Two small servos meet at a robot's wrist, and this part joins them. One turns the hand about the forearm. Its output face is 29 mm across, with a 10 mm centring boss 2 mm high and four M3 threads on a 20 mm circle. The other bends the wrist and stands on a foot 20 × 45 mm, its corners rounded to 4 mm, with four 3.4 mm holes at ±6 and ±19.3 mm from the same axis.

There may be at most 15 mm between the output face and the foot, because every millimetre lengthens the arm. The joint carries up to 6 N m of twist, and about 3 N m of bending with 2 kg in the hand. A 2.5 mm cable passes along the axis.

It stays visible, so it should look finished. We need 80 a year.

The two screw patterns differ in size, so the part is a small cup: a narrow base for the inner circle and a wide rim for the foot. The base is 31 mm across, and its 4 mm floor has four M3 holes and a 10 mm bore that centres on the boss and lets the cable through.

Screw heads 3 mm high stand in a 26.4 mm bore, below the rim. They are tightened first, and the foot then covers them. This keeps the whole collar to 12 mm.

The rim is 48 mm across and 7 mm thick, with four M3 threads right through. At that diameter it reaches under the foot's full 45 mm length and frames it. Across its rounded corners the foot measures 46.9 mm. They stay inside the rim's edge, but stand up to 1 mm out over its 1.5 mm chamfer, which leaves a flat 45 mm across.

All its faces are round, so it is turned from 6061 in two chuckings, drilled in a jig and painted. A printed part would give the M3 threads a poor hold.

CAD program (build123d, mm):

```python
"""Wrist collar."""

from build123d import *

UP = Location()


def spots(face, xs, ys, zs):
    """Holes that look toward face, at each x, y and z."""
    return [Pos(x, y, z) * face for x in each(xs) for y in each(ys) for z in each(zs)]


def each(values):
    return values if isinstance(values, (tuple, list)) else (values,)


def both(size, middle=0):
    return middle - size, middle + size


def circle_of(d, count, z=0, start=0, face=UP):
    return [Rot(0, 0, start + 360 * k / count) * Pos(d / 2, 0, z) * face for k in range(count)]


def on(frame, places, lift=0):
    """The pattern carried into another frame, and lifted along its holes."""
    return [frame * place * Pos(0, 0, lift) for place in places]


CLEARANCE = {2: 2.4, 2.5: 2.9, 3: 3.4, 4: 4.5, 5: 5.5, 6: 6.6}
WRIST_EARS = (both(6), both(19.3))
SMALL_SERVO = dict(d=32, length=46, out=29, pilot=10, holes=circle_of(20, 4, start=45))
COLLAR_D = 48
COLLAR_L = 12
HIGH = (Align.CENTER, Align.CENTER, Align.MAX)
CUT = Mode.SUBTRACT


def outline(points, plane=Plane.XY, corner=fillet):
    """A closed sketch through (u, v) or (u, v, radius)."""
    with BuildSketch(plane) as sketch:
        with BuildLine():
            Polyline([p[:2] for p in points], close=True)
        make_face()
        for u, v, size in (p for p in points if len(p) > 2):
            corner(sketch.vertices().sort_by_distance((u, v, 0))[0], size)
    return sketch.sketch


def turned(*points, mode=Mode.ADD):
    """Revolves a half section of (diameter, z) or (diameter, z, chamfer) about z."""
    revolve(outline([(d / 2, *rest) for d, *rest in points], Plane.XZ, chamfer), Axis.Z, mode=mode)


def bore(places, d, depth, lead=0):
    """Plain holes, with a lead-in chamfer if they fit something."""
    with Locations(*each(places)):
        Cylinder(d / 2, depth, align=HIGH, mode=CUT)
        if lead:
            Cone(d / 2, d / 2 + lead, lead, align=HIGH, mode=CUT)


length = COLLAR_L

with BuildPart() as part:
    turned((SMALL_SERVO["pilot"], 0, 0.4), (31, 0, 0.5), (31, length - 7), (COLLAR_D, length - 7, 1), (COLLAR_D, length, 1.5), (26.4, length, 0.4), (26.4, 4), (SMALL_SERVO["pilot"], 4))
    bore(on(Pos(0, 0, 4), SMALL_SERVO["holes"]), CLEARANCE[3], 4)
    bore(spots(UP, *WRIST_EARS, length), 3, 7)

result = part.part
```
